Job: carry a turntable plate on two ball bearings round a fixed shaft, in a press turned by hand at walking pace.

Heights are from the plate face on which the hub seats.

- The plate has an 80 mm bore, which must centre the hub. Six M8 screws come through it on a 100 mm circle and reach at least 10 mm past the face.
- Bearings: two 6008, 40 x 68 x 15 mm. Their outer faces lie 37 mm on the hub's seating side and 50 mm on the far side, beyond the plate.
- A spacer 48 mm across joins the inner rings. It must not rub, but should stay roughly in line while the unit is lowered on the shaft.
- On the seating side, radial arms begin 62 mm from the axis.
- Tilt: 170 N m.
- Quantity: 600 a year.

Everything here is round and concentric, so the hub is turned, from S235.

The body is 79.9 mm across and passes through the plate's 80 mm bore. A flange 116 mm across and 10 mm thick seats on the plate and is tapped for the six M8 screws. At 58 mm radius it stays 4 mm inside the arms.

Each end has a seat of 67.98 mm, 15 mm deep, into which the outer ring is pressed. The wall round it is 6 mm. The bearing centres come out 72 mm apart, so the tilt loads each with 170 / 0.072 = 2.4 kN.

Behind each seat a recess of 62 mm goes 1.5 mm deeper. The outer ring has its shoulder, and the turning hub stays clear of the cage and of the inner ring, which stands still.

The 50 mm bore leaves 1 mm round the spacer: free in use, but near enough to guide it in assembly.

The part in CadQuery (millimetres):

```python
"""Hub. Passes through its disc, with a bearing seat in each end; z = 0 lies on the disc."""

import cadquery as cq

PLATE = 10
BEARING_D = 68
BEARING_W = 15
HUB_SEAT_D = BEARING_D - 0.02
HUB_D = 79.9
HUB_FLANGE_D = 116
HUB_BOLT_R = 50
HUB_LONG, HUB_SHORT = 50, 37  # its ends, from the flange's seat
HUB_BORE, HUB_LIP_D, HUB_RELIEF = 50, 62, 1.5  # the bore keeps the spacer in line with the shaft
COUNT = 6

flange = cq.Workplane("XY").circle(HUB_FLANGE_D / 2).extrude(PLATE)

part = (
    cq.Workplane("XY")
    .workplane(offset=-HUB_LONG)
    .circle(HUB_D / 2)
    .extrude(HUB_LONG + HUB_SHORT)
    .union(flange)
    .faces(">Z")
    .workplane(origin=(0, 0, 0))
    .hole(HUB_BORE)
)

for end in (">Z", "<Z"):
    part = part.faces(end).workplane(origin=(0, 0, 0)).hole(HUB_SEAT_D, BEARING_W)
    part = part.faces(end).workplane(origin=(0, 0, 0)).hole(HUB_LIP_D, BEARING_W + HUB_RELIEF)

result = (
    part.faces(">Z")
    .workplane(origin=(0, 0, 0))
    .polarArray(HUB_BOLT_R, 0, 360, COUNT)
    .hole(8)
)
```
